- Closes an air cylinder's barrel, admits air and houses the cushion throttle. Needed: 6,000 a year.
- Datum: bore axis and barrel end face. The barrel is 40 x 39.5 mm with M5 threads on a 27 mm square. The cap must fit in any quarter turn.
- A plug flange, Ø28 x 2 mm, stands on that face. It has a central air way and a bleed hole 6.75 mm from the axis. Face seals fill radii from 3.5 to 5.5 mm and from 8 to 10 mm.
- A steel band's tail, 9 mm wide, projects 3.5 mm at 11.2 mm above the axis.
- Four screws: M5 shank 20 mm long, head Ø9 x 16 mm, flush or below the outer face.
- One G1/8 side port to ISO 1179-1.
- Needle, adjusted from the outer face: M4 x 0.5 thread, O-ring for a Ø7 bore, 8 x 0.8 circlip.
- 8 bar, 386 N outward; -10 to +80 °C.

Pockets on four sides and many passages would mean long milling from solid, so 6,000 caps a year are die-cast in A380. The sealing faces, threads and small air holes are then machined.

The cap is 41 mm square and 22 mm long. The port's Ø16 spot face, centred at 11 mm, keeps 3 mm at each side. Screw seats lie 5.7 mm from the barrel, which puts the 16 mm heads 0.3 mm below the outer face.

Quarter turns shape the inner face. Each side has a pocket for the band's tail. Three are 18.5 mm deep; the one under the port stops at 4 mm, enough for the 3.5 mm tail. A ring channel 1.5 mm wide at 6.75 mm radius meets the bleed hole in every position and lies between the face seals.

The needle bore starts at Ø8, then narrows by a cone at 15° to the axis from Ø7.7 to Ø7, so the O-ring passes the circlip groove before it is squeezed. Outer walls have 1° of draft.

CAD program (build123d, mm):

```python
"""End cap."""

from math import radians, tan
from build123d import *

CLEAR = {3: 3.4, 4: 4.5, 5: 5.5}
LEAD_IN = 0.3
DRILL_POINT = 118
CORE_DRAFT = 2
CAP_L, CAP_W, CAP_CORNER_R, CAP_EDGE_R, CAP_DRAFT = 22, 41, 5, 2, 1
MOUNT_SQUARE, MOUNT_M = 27, 5
CAP_SEAT_X, CAP_SEAT_D = 5.7, 9.4  # counterbores of the cap screws
CAP_POCKET_W, CAP_POCKET_R0, CAP_POCKET_R1, CAP_POCKET_CORNER = 12.6, 10.8, 18.8, 1.2  # one for each cap position
CAP_POCKET_DEEP, CAP_POCKET_SHORT, CAP_FLOOR_R = 18.5, 4, 0.5
CAP_WAY_D, CAP_WAY_X = 6.4, 12.3
CAP_RECESS_R, CAP_RECESS_W, CAP_RECESS_ARC, CAP_RECESS_DEEP = 7.9, 4.4, 60, 14.5  # cored from the end face
PORT_X = CAP_L / 2
PORT_D = 9.73
PORT_DRILL = 8.8
PORT_SEAT_D, PORT_SEAT_DEEP = 16, 0.6  # ISO 1179-1 port: the spot face takes a bonded seal
PORT_THREAD_L, PORT_DEPTH = PORT_SEAT_DEEP + 10, PORT_SEAT_DEEP + 11.5  # 8 of full thread, and the tap's lead
PORT_WAY_D, PORT_WAY_X, PORT_WAY_L, PORT_STOCK = 4, 8.8, 19.5, 0.35
BLEED_R, BLEED_D, BLEED_CROSS_D, BLEED_CHANNEL_W, BLEED_CHANNEL_DEEP = 6.75, 1.4, 2.5, 1.5, 1  # cushion throttle and its ring channel
NEEDLE_M, NEEDLE_PITCH = 4, 0.5
NEEDLE_BORE_D, NEEDLE_BORE_L, NEEDLE_TAP_L, NEEDLE_ROOM_L = 7, 7.7, 12.2, 15
KEEPER_BORE_D, KEEPER_GROOVE_D, KEEPER_GROOVE_W, KEEPER_GROOVE_AT = 8, 8.4, 0.9, 0.9  # DIN 472 8 x 0.8; the needle's O-ring passes clear
NEEDLE_LEAD_D, NEEDLE_LEAD_ANGLE, NEEDLE_LEAD_R = 7.7, 15, 1  # ISO 3601-2 lead-in, behind the circlip's groove
NEEDLE_LEAD_FROM = KEEPER_GROOVE_AT + KEEPER_GROOVE_W
NEEDLE_LEAD_TO = NEEDLE_LEAD_FROM + (NEEDLE_LEAD_D - NEEDLE_BORE_D) / 2 / tan(radians(NEEDLE_LEAD_ANGLE))
FLANGE_T = 2
FLANGE_RECESS_D = 28.2
FLANGE_RECESS_DEEP = FLANGE_T + 0.1
MOUNT_POINTS = [(y * MOUNT_SQUARE / 2, z * MOUNT_SQUARE / 2) for y, z in ((1, 1), (-1, -1), (-1, 1), (1, -1))]


def across(x):
    """The plane across the bore at x; its sketch axes are y and z."""
    return Plane.YZ.offset(x)


def hole(at, along, d, depth, thread=None, mouth=None, point=DRILL_POINT):
    """The room of a drilled hole; thread is (diameter, length), mouth the diameter of a 90 degree countersink."""
    first = thread[0] if thread else d
    outline = [(0, 0), ((mouth or first) / 2, 0)]
    if mouth:
        outline.append((first / 2, (mouth - first) / 2))
    if thread:
        outline += [(first / 2, thread[1]), (d / 2, thread[1])]
    outline += [(d / 2, depth), (0, depth + d / 2 / tan(radians(point / 2)))]
    with BuildPart() as room:
        with BuildSketch(Plane.XZ):
            Polygon(*outline, align=None)
        revolve(axis=Axis.Z)
    return Plane(at, z_dir=along).location * room.part


def turned(outline):
    """A section of (x, radius) points, to revolve about the x axis; a third number rounds that corner."""
    with BuildSketch() as section:
        Polygon(*[point[:2] for point in outline], align=None)
        for x, y, radius in (point for point in outline if len(point) > 2):
            fillet(section.vertices().sort_by_distance((x, y, 0))[0], radius)
    return section.sketch


def cap_casting(stock=0.0):
    """The end cap as cast. stock is what is left to machine on the end face and the flange's recess: none here, so these are drawn finished."""
    slope, core_slope = tan(radians(CAP_DRAFT)), tan(radians(CORE_DRAFT))
    with BuildPart() as cap:
        with BuildSketch(across(-stock)):
            RectangleRounded(CAP_W + 2 * stock * slope, CAP_W + 2 * stock * slope, CAP_CORNER_R)
        extrude(amount=CAP_L + stock, taper=CAP_DRAFT)
        fillet(cap.faces().sort_by(Axis.X)[-1].edges(), CAP_EDGE_R)
        for angle in (0, 90, 180, 270):  # pockets for the inner band's tail; the one under the port is short
            with BuildSketch(across(-stock)):
                with PolarLocations((CAP_POCKET_R0 + CAP_POCKET_R1) / 2, 1, angle):
                    grow = 2 * stock * core_slope
                    RectangleRounded(CAP_POCKET_R1 - CAP_POCKET_R0 + grow, CAP_POCKET_W + grow, CAP_POCKET_CORNER)
            extrude(amount=(CAP_POCKET_DEEP if angle else CAP_POCKET_SHORT) + stock, taper=CORE_DRAFT, mode=Mode.SUBTRACT)
        with BuildSketch(across(CAP_L)):
            for middle in (90, 270):
                with BuildLine(mode=Mode.PRIVATE) as arc:
                    CenterArc((0, 0), CAP_RECESS_R, middle - CAP_RECESS_ARC / 2, CAP_RECESS_ARC)
                SlotArc(arc.edge(), CAP_RECESS_W)
        extrude(amount=CAP_RECESS_DEEP, dir=(-1, 0, 0), taper=CORE_DRAFT, mode=Mode.SUBTRACT)
        with BuildSketch(across(CAP_L)):
            with Locations((-BLEED_R, 0)):
                Circle(NEEDLE_BORE_D / 2 - PORT_STOCK)
        extrude(amount=NEEDLE_BORE_L - PORT_STOCK, dir=(-1, 0, 0), taper=CORE_DRAFT, mode=Mode.SUBTRACT)
        floors = [face for face in cap.faces().filter_by(Axis.X) if 0 < face.center().X < CAP_L - 1]
        fillet([edge for face in floors for edge in face.edges()], CAP_FLOOR_R)
        with BuildSketch(Plane((PORT_X, CAP_W / 2, 0), z_dir=(0, -1, 0))):
            Circle(PORT_DRILL / 2 - PORT_STOCK)
        extrude(amount=PORT_DEPTH - PORT_STOCK, taper=CORE_DRAFT, mode=Mode.SUBTRACT)
        with BuildSketch(across(-stock)):
            Circle(FLANGE_RECESS_D / 2 - stock)
        extrude(amount=FLANGE_RECESS_DEEP, taper=CORE_DRAFT if stock else 0, mode=Mode.SUBTRACT)
        with BuildSketch(across(CAP_WAY_X)):
            Circle(CAP_WAY_D / 2 - (CAP_WAY_X - FLANGE_RECESS_DEEP) * core_slope)
        extrude(amount=-CAP_WAY_X, taper=-CORE_DRAFT, mode=Mode.SUBTRACT)
        for d, amount in ((CAP_SEAT_D, CAP_L - CAP_SEAT_X), (CLEAR[MOUNT_M], -CAP_SEAT_X - stock)):
            with BuildSketch(across(CAP_SEAT_X)):
                with Locations(*MOUNT_POINTS):
                    Circle(d / 2)
            extrude(amount=amount, taper=-CORE_DRAFT / 2, mode=Mode.SUBTRACT)
    return cap.part


casting = cap_casting()
port, inward = (PORT_X, CAP_W / 2, 0), (0, -1, 0)
needle, along = (CAP_L, -BLEED_R, 0), (-1, 0, 0)
seal_bore = turned([(-NEEDLE_LEAD_FROM, 0), (-NEEDLE_LEAD_FROM, NEEDLE_LEAD_D / 2), (-NEEDLE_LEAD_TO, NEEDLE_BORE_D / 2, NEEDLE_LEAD_R),
                    (-NEEDLE_BORE_L, NEEDLE_BORE_D / 2), (-NEEDLE_BORE_L, 0)])
with BuildPart() as cap:
    add(casting)
    add(hole(port, inward, PORT_SEAT_D, PORT_SEAT_DEEP, point=180), mode=Mode.SUBTRACT)
    add(hole(port, inward, PORT_DRILL, PORT_DEPTH, (PORT_D, PORT_THREAD_L), point=180), mode=Mode.SUBTRACT)
    add(hole((PORT_WAY_X, CAP_W / 2, 0), inward, PORT_WAY_D, PORT_WAY_L), mode=Mode.SUBTRACT)
    add(hole((PORT_WAY_X, CAP_W / 2, 0), inward, BLEED_CROSS_D, CAP_W / 2 + BLEED_R), mode=Mode.SUBTRACT)
    add(hole(needle, along, KEEPER_BORE_D, NEEDLE_LEAD_FROM, mouth=KEEPER_BORE_D + 2 * LEAD_IN, point=180), mode=Mode.SUBTRACT)
    revolve((Pos(needle) * seal_bore).faces(), Axis(needle, along), mode=Mode.SUBTRACT)
    add(hole(needle, along, NEEDLE_M - NEEDLE_PITCH, NEEDLE_ROOM_L, (NEEDLE_M, NEEDLE_TAP_L)), mode=Mode.SUBTRACT)
    add(hole(needle, along, BLEED_D, CAP_L - FLANGE_RECESS_DEEP - BLEED_CHANNEL_DEEP), mode=Mode.SUBTRACT)
    add(hole((CAP_L - KEEPER_GROOVE_AT, -BLEED_R, 0), along, KEEPER_GROOVE_D, KEEPER_GROOVE_W, point=180), mode=Mode.SUBTRACT)
    with BuildSketch(across(FLANGE_RECESS_DEEP)):  # the ring channel leads the cushion's air to the needle in any cap position
        Circle(BLEED_R + BLEED_CHANNEL_W / 2)
        Circle(BLEED_R - BLEED_CHANNEL_W / 2, mode=Mode.SUBTRACT)
    extrude(amount=BLEED_CHANNEL_DEEP, mode=Mode.SUBTRACT)

result = cap.part
```
